The steering servo on each axle needs a guard in front of it, and this piece carries the guard's right side. It also clamps the servo's right ear. From the axle's centre, with x to the left, y rearward to the frame and z up:

- Servo: its case ends at x = −20.2. The ear's front face is at y = −7, with M3 screws from behind at x −24.5, z 25.5 and 35.5, reaching 4.5 mm past the ear.
- Front plate: its back lies at y = −32, with an M2.5 screw at x −22.5, z 27.5.
- Top plate: it rises at 40 degrees from y −32, z 31, then runs level at z 41; the bend's inner radius is 1.5. One M2.5 screw enters square to the slope, 6.5 mm up it, at x −22.5.
- Below, a moving screw head reaches z = 22.9 anywhere forward of y = −20.

The servo stalls at 2 N m, and the guard meets stones. Make four a year.

Three faces are given: the ear behind, the front plate, and the sloped top. One block milled from 6061 plate joins them, and all its threads are cut in the solid.

It is 7.5 mm thick and starts at x = −20.3, which clears the servo's case by 0.1 mm, and reaches just past the ear's end. The lower edge lies at z = 25 in front, 2.1 mm above the steering's moving screw head. Behind y = −15 it drops to 22, because the lower ear screw at 25.5 needs metal under it; 2 mm remain below the thread.

The top follows the plate, and its corner is rounded by 3 mm to stay clear of the bend. The M3 holes are tapped 6 mm deep for 4.5 mm of screw. A window of 5.5 by 10 mm goes through the middle.

CAD program (CadQuery, mm):

```python
"""Right cheek."""

from math import cos, radians, sin, tan
import cadquery as cq

PITCH = {2: 0.4, 2.5: 0.45, 3: 0.5, 4: 0.7}
SERVO_EAR_T = 2.5
SERVO_HOLES = (49.5, 10)
SERVO_Y, SERVO_Z = -4.5, 30.5
BRIDGE_TOP = 41
EAR_SCREW_X = 24.5
CHEEK_IN, CHEEK_T, CHEEK_LOW, CHEEK_HEEL = 20.3, 7.5, 25, 22
CHEEK_WINDOW, CHEEK_WINDOW_AT = (5.5, 10), (-18, 32.5)
GRILLE_Y = -32
GRILLE_SCREW_X = 22.5
GRILLE_SCREW_Z = 27.5
HOOD_FOOT = 31
HOOD_SLOPE = 40
SHEET_T = 1.5
WINDOW_AT = 6.5
HOOD_RUN = (BRIDGE_TOP - HOOD_FOOT) / tan(radians(HOOD_SLOPE))
HOOD_PLANE = cq.Plane(
    origin=(-GRILLE_SCREW_X, GRILLE_Y, HOOD_FOOT),
    xDir=(1, 0, 0),
    normal=(0, -sin(radians(HOOD_SLOPE)), cos(radians(HOOD_SLOPE))),
)


def tapped(body, face, points, d, depth):
    """Blind tapped holes: the thread, and the tap drill two pitches deeper."""
    return (
        body.copyWorkplane(face)
        .pushPoints(points)
        .cboreHole(d - PITCH[d], d, depth, depth + 2 * PITCH[d])
    )


def cheek_window():
    return (
        cq.Workplane("YZ", origin=(-CHEEK_IN, 0, 0))
        .center(*CHEEK_WINDOW_AT)
        .rect(*CHEEK_WINDOW)
        .extrude(-CHEEK_T)
        .edges("|X")
        .fillet(2.2)
    )


def make_right_cheek():
    back = SERVO_Y - SERVO_EAR_T
    cheek = (
        cq.Workplane("YZ", origin=(-CHEEK_IN, 0, 0))
        .polyline([
            (GRILLE_Y, CHEEK_LOW),
            (back - 11, CHEEK_LOW),
            (back - 8, CHEEK_HEEL),
            (back, CHEEK_HEEL),
            (back, BRIDGE_TOP),
            (GRILLE_Y + HOOD_RUN, BRIDGE_TOP),
            (GRILLE_Y, HOOD_FOOT),
        ])
        .close()
        .extrude(-CHEEK_T)
        .edges("|X")
        .edges(cq.selectors.NearestToPointSelector((-CHEEK_IN - CHEEK_T / 2, GRILLE_Y + HOOD_RUN, BRIDGE_TOP)))
        .fillet(2 * SHEET_T)
        .cut(cheek_window())
    )

    rear = cq.Workplane("ZX", origin=(-EAR_SCREW_X, back, SERVO_Z))
    cheek = tapped(cheek, rear, [(z * SERVO_HOLES[1] / 2, 0) for z in (1, -1)], 3, 6)
    front = cq.Workplane("XZ", origin=(-GRILLE_SCREW_X, GRILLE_Y, GRILLE_SCREW_Z))
    cheek = tapped(cheek, front, [(0, 0)], 2.5, 4.8)
    return tapped(cheek, cq.Workplane(HOOD_PLANE), [(0, WINDOW_AT)], 2.5, 4.2)


result = make_right_cheek()
```
